Inside a robot's elbow, six lines part at in-line connectors, so that the wrist's cables can be changed alone. The connectors need a common holder, and no pull or twist from the moving side may reach a plug.

- Bracket: steel sheet 2 mm thick with a window 28 x 44 mm, corners 6 mm. Its centre is the datum. The connectors stand on one side, and the moving lines leave on the other.
- Connectors: round, 14 mm across and 36 long, one per line. All but the air line's have a coupling ring 15 mm across, 17 to 25 mm from the end on the moving side.
- Lines: two of 6 mm, two of 5, one of 7, and an air line of 8.
- The lines beyond twist by ±180° as the forearm turns.
- Plugs must part by hand, without tools.
- The plugs are wider than their lines and are already fitted when the holder goes on.
- 800 a year, in a dry room that may see some grease.

One soft block can hold the connectors, grip the lines and fix itself in the window, so I mould it in NBR, which stands grease.

The connectors stand in two columns of three at 16 mm pitch. Their sockets are 13.6 mm wide and 12 deep, a light squeeze on 14 mm, with 2.4 mm of rubber between neighbours. Two thirds of each connector stays out for the fingers. The coupling rings stand only 1 mm apart, so fingers reach them from outside alone: the four plugs at the corners part first, and make room at the middle two.

Behind each socket a hole of the line's own diameter runs on for 10 mm. The block's nose, 4.5 mm long, is 1.2 mm oversize all round where it sits in the sheet, and tapers at its tip to start. Pressing it home squeezes the rubber shut on the lines, so the pull ends there. The body behind is 3 mm larger all round, and stops against the sheet.

The plugs can't pass the small holes, so the block is slit to each hole when the lines go in.

CAD program (build123d, mm):

```python
"""Elbow holder. The window's centre is x = y = 0, but z = 0 is the tip of the nose, on the moving side: the sheet lies from z = 2.5 to 4.5, and the connectors stand toward +z."""

import math
from dataclasses import dataclass
from build123d import *

ELBOW_OFFSET = 50
SUBTRACT = Mode.SUBTRACT
CENTRE = (0, 0)


def spot(side, place, level):
    point = list(place)
    point.insert("XYZ".index(side[1]), level)
    return Vector(*point)


def sign(side):
    return 1 if side[0] == "+" else -1


def facing(side, place=CENTRE, level=0):
    """A frame on that spot whose z points to that side."""
    return Location(Plane(spot(side, place, level), x_dir=spot(side, (1, 0), 0), z_dir=spot(side, CENTRE, sign(side))))


def polar(radius, angle, centre=CENTRE):
    return (centre[0] + radius * math.cos(math.radians(angle)), centre[1] + radius * math.sin(math.radians(angle)))


def corners(half_u, half_v, centre=CENTRE):
    return [(centre[0] + a * half_u, centre[1] + b * half_v) for a, b in ((-1, -1), (1, -1), (1, 1), (-1, 1))]


def rounded_box(u0, v0, u1, v1, radius):
    return [(u, v, radius) for u, v in corners((u1 - u0) / 2 - radius, (v1 - v0) / 2 - radius, ((u0 + u1) / 2, (v0 + v1) / 2))]


def band(circles, inset=0):
    """An outline is a band drawn anticlockwise round circles (u, v, radius); a negative radius is a hollow.
    Gives its arcs, set in by inset, as (centre, radius, first angle, sweep). Straight lines join them."""
    normals = []
    for (u0, v0, r0), (u1, v1, r1) in zip(circles, circles[1:] + circles[:1]):
        normals.append(math.degrees(math.atan2(v1 - v0, u1 - u0) - math.acos((r0 - r1) / math.hypot(u1 - u0, v1 - v0))))
    arcs = []
    for (u, v, r), before, after in zip(circles, normals[-1:] + normals[:-1], normals):
        sweep = (after - before) % 360 if r > 0 else -((before - after) % 360)
        radius, centre = r - inset, (u, v)
        if r > 0 and radius < 1:
            centre, radius = polar((radius - 1) / math.cos(math.radians(sweep / 2)), before + sweep / 2, centre), 1
        arcs.append((centre, radius, before, sweep))
    return arcs


def outline(side, level, circles, inset=0):
    arcs = [[spot(side, polar(r, first + sweep * k / 2, centre), level) for k in range(3)] for centre, r, first, sweep in band(circles, inset)]
    return Wire([edge for arc, after in zip(arcs, arcs[1:] + arcs[:1]) for edge in (Edge.make_three_point_arc(*arc), Edge.make_line(arc[2], after[0]))])


def prism(side, circles, start, end, inset=0):
    return Solid.extrude(Face(outline(side, start, circles, inset)), spot(side, CENTRE, end - start))


def lofted(side, rows, ruled=False):
    """A body through rows of (level, circles, inset)."""
    return Solid.make_loft([outline(side, *row) for row in rows], ruled)


def turned(profile, side="+Z", place=CENTRE):
    """A body of revolution from (radius, level) corners."""
    wire = Wire.make_polygon([spot(side, (place[0] + r, place[1]), level) for r, level in profile])
    return Solid.revolve(Face(wire), 360, Axis(spot(side, place, 0), spot(side, CENTRE, 1)))


def rod(side, place, diameter, start, end, tip=None):
    """A round boss or core; tip is its diameter at the end if it tapers."""
    return turned([(0, start), (diameter / 2, start), ((tip or diameter) / 2, end), (0, end)], side, place)


BELT_PITCH = 5


def belt_span(length, teeth):
    """The distance between two pulleys that a belt gives."""
    a, b = (z * BELT_PITCH / math.pi for z in teeth)
    free = length - math.pi * (a + b) / 2
    return (free + math.sqrt(free ** 2 - 2 * (a - b) ** 2)) / 4


J4_BELT, SMALL_PULLEYS = 330, (20, 32)
J4_MOTOR = (0, round(ELBOW_OFFSET - belt_span(J4_BELT, SMALL_PULLEYS), 1))
J4_PLATE_BOLTS = corners(40, 15, J4_MOTOR)
LINES = {"J1 power": (8, (-6.5, 10.2)), "J1 signal": (5, (5.5, 8.4)), "J2 power": (8, (-5.5, -10)), "J2 signal": (5, (4.5, -8.6)), "J3 power": (7, (-13.8, 3.2)), "J3 signal": (5, (-11.6, -3)),
         "J4 power": (6, (13.2, 3.2)), "J4 signal": (5, (11.6, -3)), "J5 power": (6, (-7.1, 2.6)), "J5 signal": (5, (-6.2, -3.2)), "J6 power": (6, (7.1, 2.6)), "J6 signal": (5, (6.2, -3.2)),
         "user": (7, (0, -3.6)), "air": (8, (0, 4.1))}
GROMMET_THICK = 10
GROMMET_ROWS = [(0, 1), (2.5, -1.2), (GROMMET_THICK, -1.2)]  # level, inset from its window: a lead-in, then oversize
COUPLER_D = 14
RACK_PITCH = 16
HOLDER_NOSE = 4.5
HOLDER_LENGTH = 22


@dataclass(frozen=True)
class Rack:
    """Where the loom parts. Its in-line connectors stand in a rubber holder, whose nose grips their lines on the joint's side. The nose is pressed into an angle bracket.
    In the bracket's own frame, which isn't the holder's, its foot lies on z = 0 and points along +y, as the lines do; its leg stands on y = 0, and the window's middle lies so high."""
    rows: tuple
    rise: float
    width: float
    foot: float
    bolts: list
    screw: int

    def ways(self):
        """Each line's place in the holder."""
        rows = [row.split(", ") for row in self.rows]
        return {name: (RACK_PITCH * (i - (len(row) - 1) / 2), RACK_PITCH * (k - (len(rows) - 1) / 2)) for k, row in enumerate(rows) for i, name in enumerate(row)}

    def window(self, level=0):
        u, v = (half + 6 for half in max(self.ways().values()))
        return rounded_box(-u, level - v, u, level + v, 6)

    @property
    def height(self):
        return self.window(self.rise)[-1][1] + 10

    @property
    def holder_at(self):
        return facing("-Y", (0, self.rise), HOLDER_NOSE)


ELBOW_RACK_Y = 22  # its leg stands beside J4's belt, and its foot lies under two screws of the motor's plate
ELBOW_RACK = Rack(("J5 power, J6 power", "user, air", "J5 signal, J6 signal"), 46, 44, 26, [(J4_MOTOR[1] - z, y - ELBOW_RACK_Y) for y, z in J4_PLATE_BOLTS if y > 0], 4)


def holder_sockets(rack):
    return [rod("+Z", place, COUPLER_D - 0.4, GROMMET_THICK, HOLDER_LENGTH + 1) for place in rack.ways().values()]


rack = ELBOW_RACK

# It is slit to each hole when the loom goes in, and closes on the lines as it is pressed home; the slits aren't drawn
(_, lead_in), (start, oversize), _ = GROMMET_ROWS
with BuildPart() as piece:
    add(lofted("+Z", [(z, rack.window(), inset) for z, inset in ((0, lead_in), (start, oversize), (HOLDER_NOSE, oversize))], ruled=True))
    add(prism("+Z", rack.window(), HOLDER_NOSE, HOLDER_LENGTH, -3))
    add([rod("+Z", place, LINES[name][0], -1, GROMMET_THICK) for name, place in rack.ways().items()] + holder_sockets(rack), mode=SUBTRACT)

result = piece.part
```
